The hand of a surgical robot needs the upper half of its cover, 30 a year; it lies under a sterile drape and takes knocks and wiping. Zero is where the clamp's axis passes under the wrist's, which lies across it, 14 mm higher; the lower half meets it at the clamp axis's level. The clamp, 50 mm round, sticks out ahead from 36 to 63 mm. A block on top of it begins at 49, and the arms of the guide that it holds begin at 70 and reach 44 mm to the forearm's side. A force sensor and its adapter, 52 mm round, lie on the wrist's axis, 33 to 55 mm to the forearm's side, on an 8 mm plate from 44 ahead to 51 behind; the forearm's rough-cast boss, 80 mm round, begins at 64, and the forearm's flat side, from which it rises, at 80. Frame lugs for M3 screws from below, 24 ahead/26 away from the forearm and 46 behind/29 toward it, end 5 mm above the split, as does a post of the lower half at 54 behind/50 toward. The cover moves with the clamp, ±90° about the boss.

The cover hangs on the tool's side of the force sensor. If it touched the forearm, the sensor would read false forces, so the opening round the boss is 85 mm: 2.5 mm of air all round, which also allows for the raw casting. The cover ends at 77 mm, 3 mm short of the forearm's flat side. Round the clamp, which moves along with it, 0.5 mm is enough.

The shape is a rounded box over the wrist joined to a narrower nose over the clamp, with a scoop between them. At 30 pieces a year, that is a job for printing in PA12, with a 2.5 mm wall, then paint. The outer edges are rounded, as a drape tears on sharp ones.

Three columns of 8.6 mm come down from the roof and end 5 mm above the split, on the two lugs and the lower half's post. Each has a 4 mm hole for an M3 insert, so all the screws go in from below. These holes are blind, and the top stays closed: even a 2 mm hole through the roof over the front column would be a pocket some 20 mm deep, down to the screw's end, where wiping fluid gathers and no cloth reaches.

The model, in CadQuery:

```python
"""Upper case. Zero is on the wrist's axis, 14 above the brief's zero; x points backward, y to the forearm's side and z up."""

import math
import cadquery as cq

FLANGE_Z = -14  # clamp axis, from the wrist axis
WRIST_BOSS = (80, 64)
CASE_X, CASE_Y, CASE_HALF, CASE_R, CASE_WALL = (-68, 66), (38, 77), 49, 24, 2.5
CASE_MOUTH = WRIST_BOSS[0] + 5  # the case turns round the forearm's boss, which stays as cast
CASE_FRONT, CASE_FACE, CASE_RAISED, CASE_NOSE_R, CASE_SCOOP = -47, 21, (59, 42, 18), 40, (-9, 17)
CLAMP_PLATE = (36, 44)
CLAMP_D = 50
CLAMP_FACE = 63
CASE_COLUMNS, CASE_LUG, CASE_BLEND = ((-24, -26), (46, 29), (54, 50)), 5, 1.5  # the first two screws pass lugs of the hand's frame; the last shuts the rear corner


def nose_blank(inset, front, rear):
    """The case from the front: round about the clamp, with tangents up to the raised panel."""
    r, top, low = CASE_NOSE_R - inset, CASE_RAISED[1] - inset, inset - 44

    def touch(point, side):
        y, z = point[0], point[1] - FLANGE_Z
        angle = math.atan2(z, y) + side * math.acos(r / math.hypot(y, z))
        return r * math.cos(angle), FLANGE_Z + r * math.sin(angle)

    high, under = (CASE_FACE + 3 + inset / 2, top), (CASE_Y[0] + 7, low)
    return (
        cq.Workplane("YZ", origin=(front, 0, 0))
        .moveTo(*touch(under, -1))
        .lineTo(*under)
        .lineTo(under[0], top)
        .lineTo(*high)
        .lineTo(*touch(high, 1))
        .threePointArc((-r, FLANGE_Z), touch(under, -1))
        .close()
        .extrude(rear - front)
        .edges(cq.selectors.NearestToPointSelector(((front + rear) / 2, *high)))
        .fillet(12 - inset)
    )


def case_body(inset):
    rear, half, r = (v - inset for v in CASE_RAISED)
    front, face = CASE_FRONT + inset, CASE_FACE + inset
    scoop_x = CASE_SCOOP[1] - inset * 0.7

    plan = (
        cq.Workplane("XY", origin=(0, 0, -60))
        .polyline([(front, -45), (CASE_SCOOP[0] - 2 - inset, -45), (scoop_x, face), (rear + 1, face), (rear + 1, 50), (front, 50)])
        .close()
        .extrude(120)
        .edges(cq.selectors.NearestToPointSelector((scoop_x, face, 0)))
        .fillet(28 + inset)
    )
    profile = (
        cq.Workplane("XZ", origin=(0, 50, 0))
        .polyline([(front - 1, -60), (0, -60), (30, inset - 46), (rear, inset - 46), (rear, half + 0.5), (front - 1, half + 0.5)])
        .close()
        .extrude(95)
        .faces(">X")
        .edges("|Y")
        .fillet(r)
    )
    nose = nose_blank(inset, front, rear).intersect(plan).intersect(profile)
    nose = nose.faces("<X").edges("not >Y").fillet(4 - inset)
    if not inset:

        def in_scoop(f):
            n = f.normalAt()
            return abs(n.z) < 0.001 and n.y < -0.1 and n.x > -0.001

        nose = nose.faces().filter(in_scoop).edges("(not |Z) or >X").fillet(CASE_BLEND)

    return (
        cq.Workplane("XY", origin=(CASE_X[0] + inset, CASE_Y[0] + inset, inset - CASE_HALF))
        .box(CASE_X[1] - CASE_X[0] - 2 * inset, CASE_Y[1] - CASE_Y[0] - 2 * inset, 2 * (CASE_HALF - inset), centered=False)
        .edges("|Y")
        .fillet(CASE_R - inset)
        .faces("<Y")
        .edges()
        .fillet(6 - inset)
        .faces(">Y")
        .edges()
        .fillet(3 - inset)
        .union(nose)
    )


columns = (
    cq.Workplane("XY", origin=(0, 0, FLANGE_Z + CASE_LUG))
    .pushPoints(CASE_COLUMNS)
    .circle(8.6 / 2)
    .extrude(70 - CASE_LUG)
)
upper = cq.Workplane("XY", origin=(-80, -60, FLANGE_Z + 0.15)).box(160, 150, 80 - FLANGE_Z - 0.15, centered=False)
mouth = (
    cq.Workplane("XZ", origin=(0, CASE_Y[1], 0))
    .moveTo(CASE_MOUTH / 2, 0)
    .lineTo(CASE_MOUTH / 2, FLANGE_Z - 1)
    .lineTo(-CASE_MOUTH / 2, FLANGE_Z - 1)
    .lineTo(-CASE_MOUTH / 2, 0)
    .threePointArc((0, CASE_MOUTH / 2), (CASE_MOUTH / 2, 0))
    .close()
    .extrude(5)
)
clamp = (
    cq.Workplane("YZ", origin=(-CLAMP_FACE, 0, FLANGE_Z))
    .circle((CLAMP_D + 1) / 2)
    .extrude(CLAMP_FACE - CLAMP_PLATE[1])
)
# for inserts; blind, so that the top stays closed
inserts = (
    cq.Workplane("XY", origin=(0, 0, FLANGE_Z + CASE_LUG))
    .pushPoints(CASE_COLUMNS)
    .circle(4 / 2)
    .extrude(7)
)

result = (
    case_body(0)
    .cut(case_body(CASE_WALL).cut(columns))
    .intersect(upper)
    .cut(mouth)
    .cut(clamp)
    .cut(inserts)
)
```
